Removable rear panel for the mains compartment of an indoor kiosk; 100 a year.

- Datum: column centre and floor (x, z), depth from the rear face of the door jambs.
- The jambs leave an opening 280 wide and reach out to x = ±165. M4 threads at x = ±152.5, z = 135 and 375. The column's floor ends at z = 103.
- Above it hangs a door with its outer face flush with the jambs' rear face and its lower edge at z = 405; that edge is folded 12 inwards. Cleaning water runs down the door.
- Carries an IEC C14 inlet (cut-out 47 × 27.5, M3 screws 20 above and below) at (−80, 160), a network coupler with a 22 neck at (90, 160), and an earth stud M4 at (−35, 200).
- Inside hangs a 75 W power supply, 97 wide, 99 high, 0.26 kg, centred on (20, 300), with two M3 threads 55 apart vertically. It needs air.
- No finger may reach live parts.

The panel has to stop water that comes off the door just above the power supply. Its top therefore carries a 22 mm flashing that leans in at 55°, under the door. It ends 1.4 mm below the door's edge and reaches 4.8 mm deeper than that edge's fold, so drips land on it and run back out. It is 278 mm wide and passes between the jambs with 1 mm on each side.

The main sheet, 324 × 281 mm, lies on the jambs and is held by four M4 screws. 1.2 mm DC01 is enough for the light units. It is laser cut with its other openings, its louvres are pressed with a standard louvre tool, and it is folded once, given its drip rail and powder coated. The earth stud is pressed in before the rail goes on, and it and the seat of its lug are masked against the powder.

The supply is screwed on from outside, so panel, inlet and supply come off together. Beside the supply's upper part lie two groups of five louvres, 50 mm long, at a pitch of 14 mm. They are pressed 5.2 mm outwards and open only at the bottom, 4 mm wide, which lets warm air out and keeps fingers out. Plain slots wouldn't keep water out: what the flashing sends back runs down the panel's face and over both groups, and the left group lies right above the mains inlet. The same water then runs on down to the mains inlet, whose socket is open, and louvres don't stop that. So a drip rail is also spot welded on above the inlet before coating: a strip of the same sheet, 101 mm long, folded into a 15 × 15 mm angle, with one leg up against the panel and that leg's upper edge sealed with silicone after coating. Its other leg stands out and falls from z = 215 at x = −30 to z = 200 at x = −130, so the water leaves beside the inlet, 26 mm past its cut-out. This leg also rises 3 mm toward its outer edge; from a level one water could drip onto the plug.

CAD program (CadQuery, mm):

```python
"""Inlet panel. Closes the mains compartment and carries the supply; its top leans in under the door.
The origin is the middle of the sheet's outer face, 245.5 above the kiosk's floor level; y points up, z into the kiosk, and x to the left as seen from behind"""

import math
import cadquery as cq

THIN = 1.2
PLATE = 3
CLEAR = {2.5: 2.9, 3: 3.4, 4: 4.5, 5: 5.5, 6: 6.6, 8: 9}  # ISO 273 clearance holes
PANEL_PLAY = 0.3  # between a panel unit's threaded neck and its hole
BASE_TOP = 100
HALF = 165
SILL = BASE_TOP + PLATE
JAMB = 25
VENT_W = 4  # clear opening under a louvre's lip, too narrow for a finger
VENT_PITCH = 14
LOUVRE_L, LOUVRE_H = 50, 10
DOOR_BOTTOM = 405
JAMB_X = HALF - JAMB / 2
INLET_EARTH = (-35, 200)
INLET_BOTTOM, INLET_TOP, INLET_SCREW_Z = SILL + 2, DOOR_BOTTOM - 19, (135, 375)
FLASHING_Z, FLASHING_L, FLASHING_LEAN, FLASHING_GAP = DOOR_BOTTOM - 14, 22, 55, 1
INLET_AT, INLET_CUT, INLET_PITCH = (-80, 160), (47, 27.5), 40  # IEC 60320 C14 module
NETWORK_AT, NETWORK_NECK = (90, 160), 22
SUPPLY_AT = (20, 300)
SUPPLY_PITCH = 55
RAIL, RAIL_RISE = 15, 3  # legs of the drip rail; the outer one rises toward its edge and so holds the water
RAIL_AT, RAIL_SPAN, RAIL_FALL = (-80, 207.5), 100, 15  # over the mains inlet, falling to the side


def pair(dx, dy=0, at=(0, 0)):
    return [(at[0] + s * dx / 2, at[1] + s * dy / 2) for s in (-1, 1)]


INLET_Z = (INLET_BOTTOM + INLET_TOP) / 2
INLET_PANEL_SCREWS = [(s * JAMB_X, z) for s in (-1, 1) for z in INLET_SCREW_Z]

part = (
    cq.Workplane("XY")
    .box(2 * HALF - 6, INLET_TOP - INLET_BOTTOM, THIN, centered=(True, True, False))
    .edges("|Z")
    .fillet(4)
)

# The bend has an inside radius of one thickness
lean, knee = math.radians(FLASHING_LEAN), FLASHING_Z - INLET_Z
tip = (knee + FLASHING_L * math.cos(lean), FLASHING_L * math.sin(lean))
inner_knee = (knee - THIN * math.tan(lean / 2), THIN)
flashing = (
    cq.Workplane("YZ")
    .polyline([
        (INLET_TOP - INLET_Z, 0),
        (knee, 0),
        tip,
        (tip[0] - THIN * math.sin(lean), tip[1] + THIN * math.cos(lean)),
        inner_knee,
        (INLET_TOP - INLET_Z, THIN),
    ])
    .close()
    .extrude(HALF - JAMB - FLASHING_GAP, both=True)
    .edges(cq.selectors.NearestToPointSelector((0, knee, 0)))
    .fillet(2 * THIN)
    .edges(cq.selectors.NearestToPointSelector((0, *inner_knee)))
    .fillet(THIN)
)
part = part.union(flashing)

skin = cq.Workplane("XY", origin=(0, -INLET_Z, 0))
part = part.cut(
    skin.pushPoints([INLET_AT])
    .box(*INLET_CUT, THIN, centered=(True, True, False))
    .edges("|Z")
    .fillet(1)
)
for d, places in (
    (CLEAR[4], INLET_PANEL_SCREWS),
    (NETWORK_NECK + PANEL_PLAY, [NETWORK_AT]),
    (4, [INLET_EARTH]),
    (CLEAR[3], pair(0, INLET_PITCH, INLET_AT) + pair(0, SUPPLY_PITCH, SUPPLY_AT)),
):
    part = part.cut(skin.pushPoints(places).circle(d / 2).extrude(THIN))

# Louvres, pressed outwards: closed at their ends and open only at the bottom
for x in (-95, 105):
    for k in range(-2, 3):
        low = 345 + k * VENT_PITCH - LOUVRE_H / 2 - INLET_Z
        high = low + LOUVRE_H
        outside = (
            cq.Workplane("YZ", origin=(x, 0, 0))
            .polyline([(low, 0), (low, -VENT_W - THIN), (high, 0)])
            .close()
            .extrude(LOUVRE_L / 2, both=True)
        )
        inside = (
            cq.Workplane("YZ", origin=(x, 0, 0))
            .polyline([(low, THIN), (low, -VENT_W), (high, THIN)])
            .close()
            .extrude(LOUVRE_L / 2 - THIN, both=True)
        )
        part = part.union(outside).cut(inside)

# Drip rail, spot welded on before coating; its upper edge is sealed after it
rail_plane = cq.Plane(
    origin=(RAIL_AT[0], RAIL_AT[1] - INLET_Z, 0),
    xDir=(-RAIL_FALL, RAIL_SPAN, 0),
    normal=(RAIL_SPAN, RAIL_FALL, 0),
)
rail = (
    cq.Workplane(rail_plane)
    .polyline([
        (RAIL, 0),
        (0, 0),
        (RAIL_RISE, -RAIL),
        (RAIL_RISE + THIN, -RAIL),
        (THIN * (1 + RAIL_RISE / RAIL), -THIN),
        (RAIL, -THIN),
    ])
    .close()
    .extrude(math.hypot(RAIL_SPAN, RAIL_FALL) / 2, both=True)
)

result = part.union(rail)
```
